The first stage of a gear motor turns the drive through 90 degrees with a ratio of 3.36, and this is its driven wheel; the pinion has 11 left-hand spiral teeth, outer module 1.6, spiral angle 30 degrees, shift +0.3 and face 10 mm. Measured along the wheel's axis from the point where the two axes cross, its 16.02 mm shaft seat begins at an 18.8 mm shoulder at 8 mm and a tapered bearing's inner ring closes it at 28 mm, with a 5 x 5 x 16 key standing 2 mm proud, while the case leaves a radius of 30.8 mm. A jam loads it with 22.5 Nm; it runs in oil, 20,000 are made a year, and the works has no bevel generator and can't grind or lap flanks.

3.36 x 11 gives 37 teeth, right-hand to suit the pinion, and a wheel 59.8 mm across that fits the case. At the middle of the 10 mm face the radius is 24.8 mm, so a jam puts 22.5 / 0.0248 = 0.91 kN on the teeth, about 205 MPa at their roots. Case-hardened 20MnCr5 takes that.

The flanks can't be corrected after hardening. They are therefore crowned along and up the tooth, so that contact stays away from the edges if the wheel distorts a little.

The rim's back lies at 15 mm, leaving about 4 mm behind the roots at the outer end. The 27 mm hub runs on to the bearing and keeps 2.9 mm over the keyway's corners. A lead-in at the shoulder end starts the press fit.

The blank is forged and turned, and the keyway broached. The teeth are milled on five axes, which is slow; the bore is ground after hardening.

The model, in CadQuery:

```python
"""Bevel wheel."""

from math import acos, asin, atan, cos, degrees, hypot, log, pi, radians, sin, tan
import cadquery as cq

EDGE = 0.5
PRESSURE_ANGLE, SHIFT, THINNING = 20, 0.3, 0.075  # two thinned teeth give 0.15 of backlash
BEVEL_MODULE, BEVEL_PINION_TEETH, BEVEL_WHEEL_TEETH = 1.6, 11, 37
BEVEL_FACE, SPIRAL, CROWN = 10, 30, 0.02  # ends, tips and roots of the teeth are eased, so that they bear in the middle
CONE = BEVEL_MODULE * hypot(BEVEL_PINION_TEETH, BEVEL_WHEEL_TEETH) / 2
BEVEL_KEY = (5, 5, 16, 3, 2.3)
WHEEL_FRONT = 8
WHEEL_RIM = 15
WHEEL_MOUNT = 28
BEVEL_BORE = 16
BEVEL_HUB = 27


def shaft(outline):
    """Revolves an outline of (diameter, z) about Z."""
    profile = [(0, outline[0][1]), *outline, (0, outline[-1][1])]
    return cq.Workplane("XZ").polyline([(d / 2, z) for d, z in profile]).close().revolve(360, (0, 0, 0), (0, 1, 0))


def tooth_gap(teeth, module, shift, helix, thinning=THINNING, crown=0, curl=0):
    """The gap between two involute teeth, square to the axis, centred on +X; crown eases tip and root, curl bends both flanks one way."""
    normal, r = radians(PRESSURE_ANGLE), teeth * module / cos(radians(helix)) / 2
    base = r * cos(atan(tan(normal) / cos(radians(helix))))
    root, top = r - module * (1.25 - shift), r + module * (1.1 + shift)

    def flank(radius, side):
        pitch, here = acos(base / r), acos(min(base / radius, 1))
        thinner = thinning + crown * ((radius - r) / module - shift) ** 2
        half = (pi / 2 - 2 * shift * tan(normal)) / teeth + thinner / 2 / r + (tan(here) - here) - (tan(pitch) - pitch)
        angle = side * half + curl * hypot(radius * cos(half) - r, radius * sin(half)) ** 2
        return radius * cos(angle), radius * sin(angle)

    start = root + 0.25 * module
    left, right = [[flank(start + (top - start) * k / 5, side) for k in range(6)] for side in (1, -1)]
    return (
        cq.Workplane("XY")
        .spline(left)
        .lineTo(top + module / 2, 0)
        .lineTo(*right[-1])
        .spline(right[-2::-1], includeCurrent=True)
        .threePointArc((root, 0), left[0])
        .wire()
        .val()
    )


def pitch_angle(teeth):
    return asin(teeth * BEVEL_MODULE / 2 / CONE)


def tooth_zone(teeth, shift):
    """A bevel blank's corners from the apex: under the toe, toe tip, heel tip, under the heel."""
    a, module, toe = pitch_angle(teeth), BEVEL_MODULE * cos(radians(SPIRAL)), 1 - BEVEL_FACE / CONE
    tip, under = module * (1 + shift), module * (shift - 1.5)
    return [(2 * f * (CONE * sin(a) + h * cos(a)), f * (CONE * cos(a) - h * sin(a))) for f, h in ((toe, under), (toe, tip), (1, tip), (1, under))]


def spiral_gap(teeth, shift, hand):
    """One gap of a spiral bevel gear, lofted through sections on the back cones."""
    a, sections = pitch_angle(teeth), []
    curl = hand * tan(radians(SPIRAL)) / tan(a) / (2 * CONE ** 2)  # a flat section's rim lies further from the apex, and so further along the spiral
    back_cone = cq.Location((0, 0, 0), (0, 1, 0), degrees(a)) * cq.Location((-CONE * tan(a), 0, CONE))
    for along in (1, 0.5, 0, -0.5, -1):
        gap = tooth_gap(teeth / cos(a), BEVEL_MODULE * cos(radians(SPIRAL)), shift, SPIRAL, THINNING + CROWN * along ** 2, CROWN, curl)
        f = (CONE - BEVEL_FACE / 2 + along * (BEVEL_FACE / 2 + 1)) / CONE
        turn = hand * degrees(tan(radians(SPIRAL)) * log(f) / sin(a))
        sections.append(gap.moved(back_cone).scale(f).rotate(cq.Vector(0, 0, 0), cq.Vector(0, 0, 1), turn))
    return cq.Solid.makeLoft(sections)


def bevel_wheel_outline():
    under, toe, heel, back = tooth_zone(BEVEL_WHEEL_TEETH, -SHIFT)
    return [(under[0] - 1, WHEEL_FRONT), toe, heel, (heel[0], WHEEL_RIM - EDGE), (heel[0] - 2 * EDGE, WHEEL_RIM), (BEVEL_HUB + 4, WHEEL_RIM),
            (BEVEL_HUB, WHEEL_RIM + 2), (BEVEL_HUB, WHEEL_MOUNT - 1.5), (BEVEL_HUB - 3, WHEEL_MOUNT)]


gap = spiral_gap(BEVEL_WHEEL_TEETH, -SHIFT, 1)
gaps = cq.Workplane("XY").newObject(
    [gap.rotate(cq.Vector(0, 0, 0), cq.Vector(0, 0, 1), 360 * k / BEVEL_WHEEL_TEETH) for k in range(BEVEL_WHEEL_TEETH)]
)

# the bore with its keyway and a lead-in
bore = cq.Workplane("XY").circle(BEVEL_BORE / 2).extrude(WHEEL_MOUNT + 1)
keyway = cq.Workplane("XY").box(BEVEL_BORE / 2 + BEVEL_KEY[4], BEVEL_KEY[0], WHEEL_MOUNT + 1, centered=(False, True, False))
lead_in = cq.Workplane("XY", origin=(0, 0, WHEEL_FRONT)).circle(BEVEL_BORE / 2 + EDGE).extrude(1, taper=45)

result = shaft(bevel_wheel_outline()).cut(gaps).cut(bore.union(keyway)).cut(lead_in)
```
